Under the plastic hood of a robot's forearm, this piece carries what users plug in and pull on. Datum: elbow axis, z = 0 on the two legs below; the tool lies towards -y, mm.

- Legs: M3 nuts at (±41, -8) and (±41, -20).
- The hood's roof rests at z = 3 and leaves R54 round the elbow. Its M4 screws: (±43, -38), (±36, -118), (±42, 10).
- Conduit flange on top: four M4 on 60, at 45°; its M40 nipple reaches 0.8 below z = 0. A pull of 100 N may act 71 up.
- Air fittings M10 at x = -17, 0, 17, y = -104. Signal socket 27 x 10 at (0, -82), M3 at ±16.65. Button M12 at (-10, -60), lamp M8 at (12, -60). Earth stud M4 at (36, -54).
- Screws go in from above, the hood's last.
- 500 a year.

Legs and hood leave exactly 3 mm, so this is a flat sheet of that thickness. With so many openings, laser cutting makes the outline and cut-outs in one go; a jig then guides drilling, countersinking and tapping. I take 5052-H32 and paint it.

A fore-and-aft pull on the conduit gives 100 x 71 = 7.1 N m, half of it on each side. Beside the 41.2 mm nipple hole about 26 mm of sheet is left, so the stress is about 3,550 / (26 x 3²/6) = 91 MPa, roughly half the yield. Each M3 leg screw takes about 300 N, before the hood's screws help.

The conduit and hood screws get ten M4 clinch nuts, because the hood's are undone at every service and 3 mm of aluminium would soon strip. The leg screws are countersunk, so the hood's roof lies flat.

The outline is R51 round the elbow and narrows towards the tool, inside the hood's bevel.

The part in CadQuery (millimetres):

```python
"""Roof plate."""

import math
import cadquery as cq


def sin(degrees):
    return math.sin(math.radians(degrees))


def cos(degrees):
    return math.cos(math.radians(degrees))


def bolt_circle(d, count, first=0, centre=(0, 0)):
    return [(centre[0] + d / 2 * cos(first + 360 * k / count), centre[1] + d / 2 * sin(first + 360 * k / count)) for k in range(count)]


def both_sides(*points):
    return [(side * x, y) for x, y in points for side in (1, -1)]


def shifted(points, by):
    return [(x + by[0], y + by[1]) for x, y in points]


CLEAR = {3: 3.4, 4: 4.5, 5: 5.5, 6: 6.6, 8: 9}
SUNK_HEAD = 2.24  # ISO 10642 head, times the thread
CLINCH_HOLE = {3: 4.2, 4: 5.4, 5: 6.4}
DSUB = dict(body=(27, 10, 10), flange=(40, 13), holes=both_sides((16.65, 0)))  # DA-15
AIR = dict(d=10, pitch=1, flats=12, nut=3, behind=8, spacing=17)
BUTTON = dict(d=12, pitch=0.75, flats=14, nut=2, behind=14, head=14, high=3)
LAMP = dict(d=8, pitch=0.75, flats=12, nut=3, behind=14, head=11, high=3)
CUT_PLAY = 0.6
SEAM_Y = -14
HOOD_ROOF_BOLTS, TAIL_ROOF_BOLTS = both_sides((43, -38), (36, -118)), both_sides((42, 10))
USER_AIR = [(AIR["spacing"] * k, -104) for k in (-1, 0, 1)]
USER_DSUB, BUTTON_AT, LAMP_AT = (0, -82), (-10, -60), (12, -60)
ROOF_PLATE_T, ROOF_PLATE_R, ROOF_PLATE_NOSE = 3, 51, (43, -128)
ARM_EARTH_AT = (36, -54)
LEG_TOP_HOLES = [(41, -6), (41, 6)]
ROOF_PLATE_BOLTS = both_sides(*shifted(LEG_TOP_HOLES, (0, SEAM_Y)))
FITTING_THREAD = 40
DISC_CIRCLE = 60
DISC_BOLTS = bolt_circle(DISC_CIRCLE, 4, 45)


def cut_out(unit, at, depth):
    return (
        cq.Workplane("XY", origin=(*at, 0))
        .rect(unit["body"][0] + CUT_PLAY, unit["body"][1] + CUT_PLAY)
        .extrude(depth)
        .edges("|Z")
        .fillet(1)
    )


ROOF_NUTS, USER_DSUB_BOLTS = [*DISC_BOLTS, *HOOD_ROOF_BOLTS, *TAIL_ROOF_BOLTS], shifted(DSUB["holes"], USER_DSUB)


def roof_plate_blank():
    x, y = ROOF_PLATE_NOSE
    return (
        cq.Workplane("XY")
        .moveTo(ROOF_PLATE_R, 0)
        .threePointArc((0, ROOF_PLATE_R), (-ROOF_PLATE_R, 0))
        .lineTo(-ROOF_PLATE_R, y / 2)
        .lineTo(-x, y)
        .lineTo(x, y)
        .lineTo(ROOF_PLATE_R, y / 2)
        .close()
        .extrude(ROOF_PLATE_T)
        .edges("|Z")
        .filter(lambda edge: edge.Center().y < -1)
        .fillet(5)
    )


plate = (
    roof_plate_blank()
    .cut(cut_out(DSUB, USER_DSUB, ROOF_PLATE_T))
    .faces(">Z")
    .workplane(origin=(0, 0, ROOF_PLATE_T))
    .pushPoints([(0, 0)])
    .hole(FITTING_THREAD + 2 * CUT_PLAY)
)
for unit, points in ((AIR, USER_AIR), (BUTTON, [BUTTON_AT]), (LAMP, [LAMP_AT])):
    plate = plate.pushPoints(points).hole(unit["d"] + CUT_PLAY / 2)

result = (
    plate
    .pushPoints(ROOF_PLATE_BOLTS)
    .cskHole(CLEAR[3], SUNK_HEAD * 3, 90)
    .pushPoints(ROOF_NUTS)
    .hole(CLINCH_HOLE[4])
    .pushPoints(USER_DSUB_BOLTS)
    .hole(3)
    .pushPoints([ARM_EARTH_AT])
    .hole(4)
)
```
